A pool robot blows its filtered water out of the top, and the jet's reaction presses it on the wall. The part wanted covers that outlet. Datum: pump axis, x forward, y left, z above floor.

- Below it stands a duct of 64 mm bore, top face z = 221, with posts for 2.9 mm screws at x = ±41, y = 0.
- An impeller in the duct turns anticlockwise, seen from above, and moves 16 m³/h.
- The surrounding panel has an opening of 34.6 mm radius that tapers to 10.3 mm radius round y = 47.
- A 14 mm cable rises through the part at y = 47.
- A 12 mm finger probe must not pass.
- The flow should leave straight, with little swirl.
- Nothing above z = 240. Sun and chlorinated water.
- One a robot, 20,000 a year.

The outlet must stop a finger and also take the swirl out of the jet, so the bars are made as vanes. Twelve upright vanes, curved in plan and about 13.5 mm high, run from a small hub to the rim. They are 1.7 mm thick at the foot and 1.2 mm at the top.

Vanes alone would leave gaps of about 14 mm at the rim. A ring at 21.5 mm radius divides them: outside it the openings are about 10 mm radially, and inside it about 9 mm between vanes, so the 12 mm probe stops everywhere.

The outline follows the panel's opening with 0.3 mm of play. Its tail is a hollow collar with a 14.6 mm hole for the cable. Two ears, 2.2 mm thick, take the screws. Everything rises straight from the underside, so an ASA moulding from a two-plate tool needs no slides.

The model, in CadQuery:

```python
"""Grille."""

import math
import cadquery as cq

DRAFT = 1
ROOT_R = 0.7
CLEAR = {2.9: 3.2, 3.5: 3.9, 4.2: 4.6, 3: 3.4, 4: 4.5}
TETHER_Y, TETHER_D = 47, 14
DUCT_R, GRILLE_R, GRILLE_TAIL_R, GRILLE_Z, VANES = 32, 34.3, 10, (221, 235), 12
VANE_R, VANE_SWEEP, VANE_ROOT, VANE_T, GRILLE_RING_R, GRILLE_HUB = 42, 40, 4.8, 1.7, 21.5, (6.6, 4.2)
GRILLE_SCREW_X = 41


def tan(degrees):
    return math.tan(math.radians(degrees))


GRILLE_SLOPE = math.asin((GRILLE_R - GRILLE_TAIL_R) / TETHER_Y)


def outline(level, inset=0):
    """The teardrop round the duct and the tether at a level, moved in all round by inset."""
    r, tail_r = GRILLE_R - inset, GRILLE_TAIL_R - inset
    c, s = math.cos(GRILLE_SLOPE), math.sin(GRILLE_SLOPE)
    middle = (GRILLE_SLOPE - math.pi / 2) / 2
    x, y = r * math.cos(middle), r * math.sin(middle)
    return (
        cq.Workplane("XY", origin=(0, 0, level))
        .moveTo(0, -r)
        .threePointArc((x, y), (r * c, r * s))
        .lineTo(tail_r * c, TETHER_Y + tail_r * s)
        .threePointArc((0, TETHER_Y + tail_r), (-tail_r * c, TETHER_Y + tail_r * s))
        .lineTo(-r * c, r * s)
        .threePointArc((-x, y), (0, -r))
        .close()
        .val()
    )


def prism(start, end, inset=0):
    """A teardrop from one level to another, narrowing by the draft."""
    sections = [outline(start, inset), outline(end, inset + (end - start) * tan(DRAFT))]
    return cq.Workplane(obj=cq.Solid.makeLoft(sections, True))


def bore(radius, start, end):
    """A round cutter that widens by the draft toward its end."""
    height = end - start
    return cq.Workplane(obj=cq.Solid.makeCone(radius, radius + height * tan(DRAFT), height, cq.Vector(0, 0, start)))


def ring(outer, inner, start, end):
    """A round wall between two radii that thins toward its end."""
    lean = (end - start) * tan(DRAFT)
    return (
        cq.Workplane("XZ")
        .polyline([(inner, start), (outer, start), (outer - lean, end), (inner + lean, end)])
        .close()
        .revolve(360, (0, 0), (0, 1))
    )


bottom, top = GRILLE_Z
ears = [(s * GRILLE_SCREW_X, 0) for s in (1, -1)]

vane = (
    cq.Workplane("YZ", origin=(VANE_ROOT, 0, 0))
    .polyline([(s * t / 2, z) for s, t, z in ((-1, VANE_T, bottom), (1, VANE_T, bottom), (1, VANE_T - 0.5, top - 0.5), (-1, VANE_T - 0.5, top - 0.5))])
    .close()
    .revolve(VANE_SWEEP, (VANE_R, 0), (VANE_R, 1))
)
vanes = cq.Workplane("XY").polarArray(0, 0, 360, VANES).eachpoint(lambda loc: vane.val().moved(loc))

# hollow under the tether's collar
tail = (
    prism(bottom, top - 2, 2)
    .cut(bore(GRILLE_R - 0.3, bottom, top))
    .edges(cq.selectors.BoxSelector((-GRILLE_R, 0, bottom + 1), (GRILLE_R, GRILLE_R, top - 3)))
    .fillet(1)
    .faces(">Z")
    .edges()
    .fillet(ROOT_R)
)

grille = (
    prism(bottom, top)
    .union(cq.Workplane("XY", origin=(0, 0, bottom)).slot2D(2 * GRILLE_SCREW_X + 9, 9).extrude(2.2))  # ears
    .cut(bore(DUCT_R, bottom, top))
    .cut(tail)
    .union(vanes)
    .union(ring(GRILLE_RING_R + VANE_T / 2, GRILLE_RING_R - VANE_T / 2, bottom, top - 0.5))
    .union(ring(*GRILLE_HUB, bottom, top - 0.5))
)

# upright corners between the vanes and the round walls
grille = (
    grille.edges()
    .filter(
        lambda e: e.geomType() != "LINE"
        and e.BoundingBox().zlen > 10
        and math.hypot(e.Center().x, e.Center().y) < DUCT_R + 1
    )
    .fillet(ROOT_R)
)

grille = grille.cut(
    cq.Workplane("XY", origin=(0, 0, top - 3)).center(0, TETHER_Y).circle((TETHER_D + 0.6) / 2).extrude(3)
).cut(
    cq.Workplane("XY", origin=(0, 0, bottom)).pushPoints(ears).circle(CLEAR[2.9] / 2).extrude(3)
)

result = grille
```
